The right "eye" of a robot's head is a small camera behind a smoked dome. This part fixes both in the head's curved top and forms the eye's oval surround.

- The head top has an oval pocket, 86.4 × 46.4 mm, its floor 1 mm under the curved surface, with a 19.4 mm hole through the middle.
- The hole's axis leans 13 degrees from upright, forward and a little to the right.
- On that axis, the camera's shoulder lies 102 mm to the right of the robot's middle, 39.5 mm behind the wheels' axles and 903.2 mm above the floor. Seen from above, the oval's long axis runs outward and 42 degrees back.
- Camera: a 14 mm barrel, 16 mm long, put in from below up to its shoulder. A 10 mm lens stands 6 mm above that shoulder.
- Dome: 25 mm across and 8 mm high, over the lens.
- Touched by hands and wiped with a damp cloth. It carries only the camera's few grams.
- 50 a year, with a painted look to match the head.

The surround has to follow a domed surface while its barrel points along a leaning axis. That shape suits printing in PA12 powder, sanded and painted, and 50 a year pay for no mould.

The plate is an 86 × 46 mm oval, 0.2 mm clear of the pocket all round. It follows the head's curve, stands 0.7 mm proud so that the edge reads as a line, and leaves 0.1 mm under it for glue.

A 26 mm round seat, 1.5 mm above the camera's shoulder, gives the dome a flat ring to bond to. The 19 mm barrel below has a 14.2 mm bore. The bore ends at a step with an 11 mm hole, so the camera stops on its shoulder and the lens stands up inside the dome. The barrel's wall is 2.4 mm.

The part in FreeCAD (millimetres):

```python
"""Right eye bezel, drawn in its place on the robot.

The origin is on the floor, midway between the wheels; z is up, the front is -y, and the robot's right is -x.
The camera's shoulder is at (-102, 39.5, 903.2).
"""

import math
import FreeCAD as App
import Part
from FreeCAD import Vector

RIM_HIGH = 882
CROWN = (
    (RIM_HIGH, -41, 224, 166, 88, 2.3, 2.3),
    (890, -29, 218, 163, 92, 2.3, 2.3),
    (898, -3, 205, 156, 100, 2.3, 2.3),
    (905, 29, 189, 143, 108, 2.3, 2.3),
    (910, 58, 172, 120, 114, 2.3, 2.3),
    (913, 82, 152, 80, 116, 2.3, 2.3),
    (914.5, 102, 130, 30, 116, 2.3, 2.3),
)
EYE_AT, EYE_TURN, EYE_TILT, EYE_SLANT, EYE_SIZE = (102, 39.5, 903.2), 26, 13, 16, (86, 46)
DOME_D = 25
EYE_CAMERA_D = 14
EYE_LENS_D = 10
X, Z = Vector(1, 0, 0), Vector(0, 0, 1)


def skin_point(row, z, angle):
    """The point of the outside at height z, angle degrees round from the front."""
    front, rear, half, widest, full_front, full_rear = row
    s, c = math.sin(math.radians(angle)), math.cos(math.radians(angle))
    n, depth = (full_front, widest - front) if c > 0 else (full_rear, rear - widest)
    reach = (abs(s) ** n + abs(c) ** n) ** (-1 / n)
    return Vector(half * s * reach, widest - depth * c * reach, z)


def skin_section(row, z):
    """The level outline at height z."""
    points = [skin_point(row, z, angle) for angle in range(-180, 180, 10)]
    curve = Part.BSplineCurve()
    curve.interpolate(Points=points, PeriodicFlag=True, Parameters=list(range(len(points) + 1)))
    return Part.Wire([curve.toShape()])


EYE = App.Placement(
    Vector(*EYE_AT),
    App.Rotation(Z, EYE_TURN) * App.Rotation(X, EYE_TILT) * App.Rotation(Z, EYE_SLANT),
)


def crown(under=0):
    """The head's dome, or the room under it."""
    sections = []
    for z, front, rear, half, widest, *fullness in CROWN:
        row = (front + under / 2, rear - under / 2, half - under * 0.7, widest, *fullness)
        sections.append(skin_section(row, z - under))
    return Part.makeLoft(sections, True, False, False, 8)


def eye_prism():
    ellipse = Part.Ellipse(Vector(0, 0, 0), EYE_SIZE[0] / 2, EYE_SIZE[1] / 2)
    face = Part.Face(Part.Wire([ellipse.toShape()]))
    prism = face.extrude(Z * 12).fuse(face.extrude(Z * -12))
    return prism.transformed(EYE.toMatrix())


def eye_cylinder(radius, height, top):
    """A cylinder that goes down from the given height in the eye's frame."""
    return Part.makeCylinder(radius, height, Vector(0, 0, top - height)).transformed(EYE.toMatrix())


def make_left_eye_bezel():
    """An oval plate let into the head, with the dome's seat and a barrel for the camera."""
    plate = eye_prism().common(crown(-0.7)).cut(crown(0.9))
    seat = eye_cylinder(DOME_D / 2 + 0.5, 1.6, 1.5)
    barrel = eye_cylinder(EYE_CAMERA_D / 2 + 2.5, 14, 1.5)
    bezel = plate.fuse(seat.fuse(barrel).removeSplitter())
    bezel = bezel.cut(eye_cylinder(EYE_LENS_D / 2 + 0.5, 40, 1.5))
    bezel = bezel.cut(eye_cylinder(EYE_CAMERA_D / 2 + 0.1, 20, 0))
    return bezel.removeSplitter()


result = make_left_eye_bezel().mirror(Vector(0, 0, 0), X)
Part.show(result)
```
